- Job: support the slit, bent wooden nose of a small toy robot from behind, midway between its two sensor cans, when a child presses it with 40 N.
- Datum: the front axle line, measured forward and up.
- Nose sheet: inside radius 15.8 mm about the axle, running straight aft above and below. Its slits end 0.4 mm behind the axle.
- Sensor carrier: an upright panel from 9 to 11 mm forward. Slots 3.2 mm wide come in from its upper and lower edges and end 5.9 mm from axle height.
- Sensor board: 3.4 to 5 mm forward, 10 mm up and down. On it a crystal reaches 8.5 mm forward, between 4.85 and 9.35 mm up.
- Cans leave 10 mm between them.
- Indoors; seen faintly through the slits.
- 1,000 a year.

The slats need backing all round the bend, so the stay is a half ring with the sheet's own 15.8 mm radius, laser-cut from 3 mm birch plywood. That thickness enters the carrier's 3.2 mm slots with 0.2 mm of play. The ring is 4 mm deep. Its legs run 2.5 mm behind the axle, which puts about 2 mm of glue face on uncut sheet beyond the last slit.

Ring and carrier cross, so they are halved. The stay gives way within 6 mm of axle height, up to the carrier's front face at 11 mm, and the carrier gives way beyond that. Behind the carrier the ring is cut back to 9.85 mm up, 0.5 mm clear of the crystal. The same relief is cut below, so the piece fits either way up. About 2.5 mm of ring remains at the relief's corner. Black paint hides it behind the slits.

The model, in build123d:

```python
"""Stay. In the middle of the nose: halved with the sonar carrier, and relieved for the sonar's crystal."""

from build123d import *

PLY = 3  # birch plywood of the frame
THIN = 2
SKIN = 1.2  # birch aircraft plywood of the shell; thin enough for the laser to cut its slits
NOSE_R = 17
INNER_R = NOSE_R - SKIN
STAY_DEPTH, STAY_LEG, STAY_SEAT = 4, 2.5, 6  # the half rings behind the hinges
CAN_H = 12
CRYSTAL, CRYSTAL_RISE = (11, 4.5, 3.5), 7.1  # on the board's front
SONAR_SPACER = 4  # keeps the crystal and the solder joints off the carrier
CARRIER_DEPTH = NOSE_R - CAN_H + SONAR_SPACER  # from the front axle to the carrier's back


def half_ring():
    """Lies behind a hinge, and takes a finger's push off the slats. x points out of the body, from the axle."""
    with BuildSketch() as ring:
        for radius, mode in ((INNER_R, Mode.ADD), (INNER_R - STAY_DEPTH, Mode.SUBTRACT)):
            with Locations((-STAY_LEG, 0)):
                SlotCenterToCenter(2 * STAY_LEG, 2 * radius, mode=mode)
        with Locations((-STAY_LEG, 0)):
            Rectangle(2 * NOSE_R, 2 * NOSE_R, align=(Align.MAX, Align.CENTER), mode=Mode.SUBTRACT)
    return ring.sketch


ring = half_ring()
with BuildPart() as stay:
    with BuildSketch():
        add(ring)
        Rectangle(2 * (CARRIER_DEPTH + THIN), 2 * STAY_SEAT, mode=Mode.SUBTRACT)
        Rectangle(2 * CARRIER_DEPTH, 2 * CRYSTAL_RISE + CRYSTAL[1] + 1, mode=Mode.SUBTRACT)
    extrude(amount=PLY)

result = stay.part
```
